Please design the front cover of the analyzer's control cabinet. It hides a steel front frame and carries the standby button. Heights are above the bench, widths from the centre line, depths forward from the frame's face.

- Side plates stand 42 mm apart, their edges 15 mm forward.
- A light bar ends at height 45; the screen's neck starts at 198.
- A USB socket, 14.4 × 7 mm, is centred at height 55 and reaches 13.8 mm forward.
- The button has a 16 mm thread, an 18 mm flange and a nut 19 mm across flats. It sits at height 150, where the frame has a 23 mm hole.
- The frame, 1.5 mm thick, has 3.4 mm holes on the centre line at heights 80 and 183, reached from behind.

No screw may show in front. The cover is wiped daily and sits near live wiring. We need 700 a year.

A visible cover with two openings and hidden fixings, 700 times a year, suits injection moulding. I choose flame-retardant PC-ABS because wiring lies behind it.

It is a shallow tray, 41.8 mm wide and 152.8 mm high, which leaves 0.1 mm to each neighbour. At 14 mm deep its face lies 1 mm behind the side plates' edges and just covers the socket's end. Walls are 2.5 mm, with 1° of draft on the sides so it leaves the mould.

Two bosses reach back to the frame at its holes. They are 5.8 mm across at the tip with a 2.4 mm core, for 2.9 mm tapping screws driven from behind. Each has half a degree of draft and a rounded root.

The USB window is 14.8 × 7.4 mm, 0.2 mm clear all round. The button's hole is 16.2 mm, and its nut tightens against the inside of the face.

The part in FreeCAD (millimetres):

```python
"""Narrow fascia, lying face up: x runs from the centre line, y is the height above the bench, z the depth forward from the frame's face.

In the constants' names Z stands for height, and Y for the way back from the side plates' front edges.
"""

import math
import FreeCAD as App
import Part
from FreeCAD import Vector

OM_W = 50  # control (operational) module
SIDE_T = 4
OM_IN = OM_W - 2 * SIDE_T
FACE_Y = 1
FRAME_Y = 15
WALL, DRAFT, GAP = 2.5, 1, 0.1  # mouldings
BAR_Z, BAR_H = 37, 8  # light bars
FASCIA_Z = BAR_Z + BAR_H + GAP
USB_Z, BUTTON_Z = 55, 150  # standby button
NECK_Z = 198
FASCIA_BOSSES = [(0, 80), (0, 183)]


def pad(x0, x1, y0, y1, r, z=0):
    """The outline of a rounded rectangle at height z."""
    up = Vector(0, 0, 1)
    return Part.Wire([
        Part.makeLine(Vector(x0 + r, y0, z), Vector(x1 - r, y0, z)),
        Part.makeCircle(r, Vector(x1 - r, y0 + r, z), up, 270, 360),
        Part.makeLine(Vector(x1, y0 + r, z), Vector(x1, y1 - r, z)),
        Part.makeCircle(r, Vector(x1 - r, y1 - r, z), up, 0, 90),
        Part.makeLine(Vector(x1 - r, y1, z), Vector(x0 + r, y1, z)),
        Part.makeCircle(r, Vector(x0 + r, y1 - r, z), up, 90, 180),
        Part.makeLine(Vector(x0, y1 - r, z), Vector(x0, y0 + r, z)),
        Part.makeCircle(r, Vector(x0 + r, y0 + r, z), up, 180, 270),
    ])


def tray(x0, x1, y0, y1, r, depth, edge):
    """The outer body of a moulded tray whose rim lies on z = 0."""
    slope = depth * math.tan(math.radians(DRAFT))
    rim = pad(x0, x1, y0, y1, r)
    face = pad(x0 + slope, x1 - slope, y0 + slope, y1 - slope, r - slope, depth)
    body = Part.makeLoft([rim, face], True, True)
    return body.makeFillet(edge, [e for e in body.Edges if e.CenterOfMass.z > depth - 0.001])


def boss(body, points, d, hole, root):
    """Drafted screw bosses from a rounded root to z = 0, cored from there to the root."""
    slope = math.tan(math.radians(DRAFT / 2))
    foot = d / 2 + root * slope
    post = Part.makeCone(d / 2, foot, root).fuse(Part.makeCylinder(foot + 0.8, 1, Vector(0, 0, root)))
    corner = [e for e in post.Edges if isinstance(e.Curve, Part.Circle) and abs(e.Curve.Radius - foot) < 1e-5]
    post = post.makeFillet(0.6, corner)
    core = Part.makeCone(hole / 2, hole / 2 - root * slope, root)
    places = [Vector(x, y, 0) for x, y in points]
    body = body.fuse([post.translated(p) for p in places]).removeSplitter()
    return body.cut([core.translated(p) for p in places])


FASCIA_TOP = NECK_Z - GAP
FASCIA_D = FRAME_Y - FACE_Y

half = OM_IN / 2 - GAP
skin = tray(-half, half, FASCIA_Z, FASCIA_TOP, 1, FASCIA_D, 0.6)

half, inner = half - WALL, FASCIA_D - WALL
cover = skin.cut(tray(-half, half, FASCIA_Z + WALL, FASCIA_TOP - WALL, 2, inner, 1.2))
cover = boss(cover, FASCIA_BOSSES, 5.8, 2.4, inner)

usb = Part.Face(pad(-7.4, 7.4, USB_Z - 3.7, USB_Z + 3.7, 0.5, inner)).extrude(Vector(0, 0, WALL))  # USB-A
button = Part.makeCylinder(16.2 / 2, WALL, Vector(0, BUTTON_Z, inner))
cover = cover.cut([usb, button])

result = cover
Part.show(result)
```
